Design the shaft of a motor rotor that turns at 8,000 rpm and gives 0.74 N m at its pinion. Positions in mm from the pinion end:

- Pinion, 6 H6 bore: 0 to 8, pressed.
- Bearings 608, 8 mm bore: 19.7 to 26.7, and 118.3 to 125.3, pressed.
- Main magnet, 65.5 long, 12 mm D bore with its flat 5.35 from the axis: from 34.7, bonded.
- Brass balance rings, 10 H6 bore, 4 long: 30.7 to 34.7, and 100.7 to 104.7. They must stay tight at 100 °C.
- Sensor magnet, 5 long, 10 mm D bore with its flat 4.45 from the axis: from 104.7, bonded.
- Code wheel, 6 mm bore, hub 6 long: its front face exactly at 144.4, held by an M2 set screw 3.5 behind that face.

The poles of both magnets stand square to their flats and must line up. The parts on the shaft weigh about 0.2 kg. 1,000 shafts a year.

Each part on this shaft has its own seat, so the diameters rise to the magnet and fall again: everything slides on from its own end. It is turned from stainless 420, hardened, and ground between centres so that all seats share one axis. Plain ends would give the grinder nothing to hold, so each has a 60° centre hole, 1.6 mm with a 3.35 mm mouth and 3.5 mm deep. At the rear, the mouth stays 0.8 mm clear of the set screw's flat.

The press seats are 6.02 mm for the pinion, 8.005 for the bearings and 10.03 for the balance rings. Brass outgrows the steel by about 0.008 mm at 80 K, so the rings stay tight. The magnet seats are 0.06 mm under their bores, for glue.

The 11.94 mm magnet seat is 66 mm long. Its ends stop both balance rings, and the magnet has 0.5 mm to spare. Flats at 5.3 and 4.4 mm from the axis key the two magnets. They are milled in one clamping with the set screw's flat, which is what lines up the poles.

Behind the rear bearing a 7.4 mm neck steps down to 5.98 mm at 144.4, and places the code wheel. Undercuts at the ground shoulders clear the wheel. The thinnest loaded section, 5.72 mm, sees 20 MPa.

CAD program (FreeCAD, mm):

```python
"""Rotor shaft."""

import math

import FreeCAD as App
import Part
from FreeCAD import Vector

LEAD_IN = 0.3
SLIP = 0.02  # comes off a spigot
PRESS = 0.02  # goes onto a pressed seat
BOND = 0.06  # glue gap, on the diameter
UNDERCUT_W, UNDERCUT = 0.8, 0.3  # relief at a ground shoulder: width, and depth on the diameter
OUTPUT_BEARING = (12, 28, 8, 17)  # 6001-2Z C3, in the gearhead ahead of this shaft; only its width counts here
ROTOR_BEARING = (8, 22, 7, 12.5)  # 608-2Z C3
OUTPUT_SPRING = (27.6, 23, 0.5, 0.3)  # a wave washer in the gearhead: outside, inside, fitted height, sheet
SPRING_SEAT_T = 0.8  # a shim in the gearhead, next to that washer
JOURNAL_D = ROTOR_BEARING[0] + PRESS / 4
FLANGE_CLIP = (29.4, 1.2, 2.9, 4.8, 2, 5.4)  # DIN 472 28 x 1.2
SHIELD_CLIP = (23, 1, 2.5, 4.2, 2, 5.1)  # DIN 472 22 x 1
OUTPUT_FACE = 10
PINION_FACE = 8
OUTPUT_CARRIER_T = 5.5
FIRST_CARRIER_T = 5
HUB_L = 0.8
PINION_BORE = 6
WASHER_T = 0.5
END_PLAY = 0.1  # at each running face
GEARHEAD_L = 55.5
PILOT_H = 2
FLANGE_CLIP_AT = OUTPUT_BEARING[2] - PILOT_H
OUTPUT_SPRING_AT = FLANGE_CLIP_AT + FLANGE_CLIP[1] + SPRING_SEAT_T
INNER_BEARING_AT = OUTPUT_SPRING_AT + OUTPUT_SPRING[2]
OUTPUT_CARRIER_AT = INNER_BEARING_AT + OUTPUT_BEARING[2]
OUTPUT_PLANET_AT = OUTPUT_CARRIER_AT + HUB_L + OUTPUT_CARRIER_T + END_PLAY
MIDDLE_WASHER_AT = OUTPUT_PLANET_AT + OUTPUT_FACE + END_PLAY
FIRST_CARRIER_AT = MIDDLE_WASHER_AT + WASHER_T + END_PLAY
INPUT_PLANET_AT = FIRST_CARRIER_AT + FIRST_CARRIER_T + END_PLAY
PINION_AT = INPUT_PLANET_AT + 0.6
FRONT_RIM = 3
TUBE_L = 103.5
REAR_RIM = 5
PLATE_T = 4.2
REAR_SPIGOT_L = 7.5
LAMINATION_T = 0.5
LAMINATIONS = 136
STACK_L = LAMINATION_T * LAMINATIONS
MAGNET_BORE = 12
MAGNET_SEAT_L = 66
BALANCE_BORE, BALANCE_T = 10, 4
BALANCE_PRESS = 0.03  # keeps the brass rings tight on the steel shaft when the rotor is hot
WHEEL_NECK_D, TAIL_D = 7.4, 6  # the code wheel stands against the step between them
MAGNET_FLAT = 5.3
CONTROL_FLAT = 4.4
TAIL_FLAT = 2.5
TAIL_FLAT_L = 5
CENTRE_D, CENTRE_MOUTH_D, CENTRE_DEPTH = 1.6, 3.35, 3.5  # a 60 degree centre hole in each end, to grind the seats between centres
TUBE_AT = GEARHEAD_L + FRONT_RIM
FRONT_BEARING_AT = TUBE_AT + 0.5
STACK_AT = 73
MAGNET_AT = STACK_AT + (STACK_L - MAGNET_SEAT_L) / 2
CONTROL_MAGNET_AT = MAGNET_AT + MAGNET_SEAT_L + BALANCE_T
REAR_SHIELD_AT = TUBE_AT + TUBE_L - REAR_SPIGOT_L
SHIELD_CLIP_AT = REAR_SHIELD_AT + 2.1
REAR_BEARING_AT = SHIELD_CLIP_AT + SHIELD_CLIP[1]
PLATE_AT = TUBE_AT + TUBE_L + REAR_RIM
ROTOR_END_AT = 190
BOSS_H = 5.8
BOSS_AT = PLATE_AT + PLATE_T + BOSS_H
BOARD_T = 1.6
READER_SLOT = (4.3, 6.1)
WHEEL_T = 0.2
READER_AT = BOSS_AT + BOARD_T
WHEEL_AT = READER_AT + sum(READER_SLOT) / 2 - WHEEL_T / 2


def undercut_before(d, z):
    return [(d, z - UNDERCUT_W), (d - UNDERCUT, z - UNDERCUT_W), (d - UNDERCUT, z)]


def undercut_after(d, z):
    return [(d - UNDERCUT, z), (d - UNDERCUT, z + UNDERCUT_W), (d, z + UNDERCUT_W)]


def plain(d, length, edge=0):
    return [(d, 0, edge), (d, length, edge)]


ROTOR_SEATS = [(d, station - PINION_AT) for d, station in (
    (PINION_BORE + PRESS, PINION_AT + PINION_FACE), (ROTOR_BEARING[0] - 0.2, FRONT_BEARING_AT - 1), (JOURNAL_D, FRONT_BEARING_AT + ROTOR_BEARING[2]),
    (BALANCE_BORE + BALANCE_PRESS, MAGNET_AT), (MAGNET_BORE - BOND, MAGNET_AT + MAGNET_SEAT_L), (BALANCE_BORE + BALANCE_PRESS, CONTROL_MAGNET_AT),
    (BALANCE_BORE - BOND, REAR_BEARING_AT), (JOURNAL_D, REAR_BEARING_AT + ROTOR_BEARING[2] + 0.5), (WHEEL_NECK_D, WHEEL_AT), (TAIL_D - SLIP, ROTOR_END_AT))]
(PINION_SEAT, ROTOR_NECK, FRONT_JOURNAL, FRONT_RING_SEAT, MAGNET_SEAT, REAR_RING_SEAT, CONTROL_SEAT, REAR_JOURNAL, WHEEL_NECK, ROTOR_TAIL) = ROTOR_SEATS
ROTOR_L = ROTOR_TAIL[1]
ROTOR_FLATS = [(MAGNET_FLAT, FRONT_RING_SEAT[1], MAGNET_SEAT[1]), (CONTROL_FLAT, REAR_RING_SEAT[1], CONTROL_SEAT[1]), (TAIL_FLAT, ROTOR_L - TAIL_FLAT_L, ROTOR_L)]  # height, from, to
ROTOR_SHAFT = ([(PINION_SEAT[0], 0, LEAD_IN), *undercut_before(*PINION_SEAT), (ROTOR_NECK[0], PINION_SEAT[1]), ROTOR_NECK, (FRONT_JOURNAL[0], ROTOR_NECK[1] + LEAD_IN),
                *undercut_before(*FRONT_JOURNAL), (FRONT_RING_SEAT[0], FRONT_JOURNAL[1], 0.15), *undercut_before(*FRONT_RING_SEAT),
                (MAGNET_SEAT[0], FRONT_RING_SEAT[1], 0.15), (*MAGNET_SEAT, 0.15), *undercut_after(REAR_RING_SEAT[0], MAGNET_SEAT[1]),
                (REAR_RING_SEAT[0], REAR_RING_SEAT[1] - LEAD_IN), (CONTROL_SEAT[0], REAR_RING_SEAT[1]), (*CONTROL_SEAT, 0.15),
                *undercut_after(REAR_JOURNAL[0], CONTROL_SEAT[1]), (*REAR_JOURNAL, 0.25), (WHEEL_NECK[0], REAR_JOURNAL[1]), WHEEL_NECK,
                *undercut_after(ROTOR_TAIL[0], WHEEL_NECK[1]), (*ROTOR_TAIL, LEAD_IN)], plain(0, ROTOR_L))


def chamfered(outside, inside):
    """Both sides of a turned outline as plain (diameter, z) corners, with the chamfers worked in."""
    loop = [*outside, *reversed(inside)]
    spread = []
    for k, (d, z, *edge) in enumerate(loop):
        if not (edge and edge[0]):
            spread.append([(d, z)])
            continue
        ways = [Vector((other[0] - d) / 2, other[1] - z, 0).normalize() * edge[0] for other in (loop[k - 1], loop[(k + 1) % len(loop)])]
        spread.append([(d + 2 * way.x, z + way.y) for way in ways])
    return sum(spread[:len(outside)], []), sum(spread[len(outside):], [])[::-1]


def turned(outside, inside):
    """The half section of a turned piece, to revolve about z."""
    outside, inside = chamfered(outside, inside)
    points = [Vector(d / 2, 0, z) for d, z in outside + inside[::-1]]
    return Part.Face(Part.makePolygon(points + points[:1]))


shaft = turned(*ROTOR_SHAFT).revolve(Vector(0, 0, 0), Vector(0, 0, 1), 360)
for height, start, end in ROTOR_FLATS:
    shaft = shaft.cut(Part.makeBox(MAGNET_BORE, MAGNET_BORE, end - start, Vector(height, -MAGNET_BORE / 2, start)))

mouth_depth = (CENTRE_MOUTH_D - CENTRE_D) / 2 / math.tan(math.radians(60 / 2))
for z, way in ((0, 1), (ROTOR_L, -1)):  # centre holes
    base, inward = Vector(0, 0, z), Vector(0, 0, way)
    shaft = shaft.cut(Part.makeCylinder(CENTRE_D / 2, CENTRE_DEPTH, base, inward))
    shaft = shaft.cut(Part.makeCone(CENTRE_MOUTH_D / 2, CENTRE_D / 2, mouth_depth, base, inward))

result = shaft.removeSplitter()
Part.show(result)
```
